We need the diagonal strut that props a horizontal lifting arm from its mast.

- Lower end: welded to a vertical pad whose face is 234.7 mm ahead of the slewing axis, centred 2141 mm above the floor.
- Upper end: welded to the underside of a horizontal pad, 2527 mm above the floor, centred 671 mm ahead of the axis.
- Both pads are 72 mm wide and 90 mm long in the strut's plane. Leave room for a weld all round.
- Thrust along the strut reaches about 20 kN with 200 kg on the hook.
- It works indoors, in view, painted with its pads. 200 a year.

The pad positions set the slope at 41.5° and the centre-line length at 582 mm. What remains is the section.

I choose 50.8 mm square tube with a 4.76 mm wall, in S235. Thrust gives 20 kN / 818 mm² = 24 MPa, and so short a strut is nowhere near buckling. The pads limit the outside size: cut at a slant, this tube covers 76.7 mm of the upper pad's 90 mm and leaves about 6.7 mm at each end for the weld. A 60 mm tube would cover 90.6 mm and leave none.

Square tube needs only two straight saw cuts, one for the vertical face and one for the horizontal. Round tube would meet the pads in ellipses and give no flat sides to clamp in the welding jig. The longest edge after mitring is 634 mm.

CAD program (build123d, mm):

```python
"""Brace, drawn lying along x: the middle of its lower end, on the vertical pad's face, is at the origin, and y points to its upper side."""

import math
from build123d import *

PLATE_13 = 12.7
ARM_Z = 2600  # centre line of the inner arm
ARM_H = 120.65
ARM_UNDER = ARM_Z - ARM_H / 2
BRACE_W, BRACE_WALL, BRACE_ANGLE, BRACE_FOOT_Z = 50.8, 4.76, 41.5, 2141
BRACE_RISE = ARM_UNDER - PLATE_13 - BRACE_FOOT_Z
BRACE_L = BRACE_RISE / math.sin(math.radians(BRACE_ANGLE))


def box_section(w, h, wall, plane=Plane.XY, corner=None):
    """Hollow section: unless it is given, the corner radius is that of cold-formed tube, twice the wall."""
    corner = corner or 2 * wall
    with BuildSketch(plane) as section:
        RectangleRounded(w, h, corner)
        RectangleRounded(w - 2 * wall, h - 2 * wall, corner - wall, mode=Mode.SUBTRACT)
    return section.sketch


a = math.radians(BRACE_ANGLE)
with BuildPart() as tube:
    extrude(box_section(BRACE_W, BRACE_W, BRACE_WALL, Plane.YZ.offset(-BRACE_W)), amount=BRACE_L + 2 * BRACE_W)
    split(bisect_by=Plane((0, 0, 0), z_dir=(math.cos(a), -math.sin(a), 0)))
    split(bisect_by=Plane((BRACE_L, 0, 0), z_dir=(-math.sin(a), -math.cos(a), 0)))

result = tube.part
```
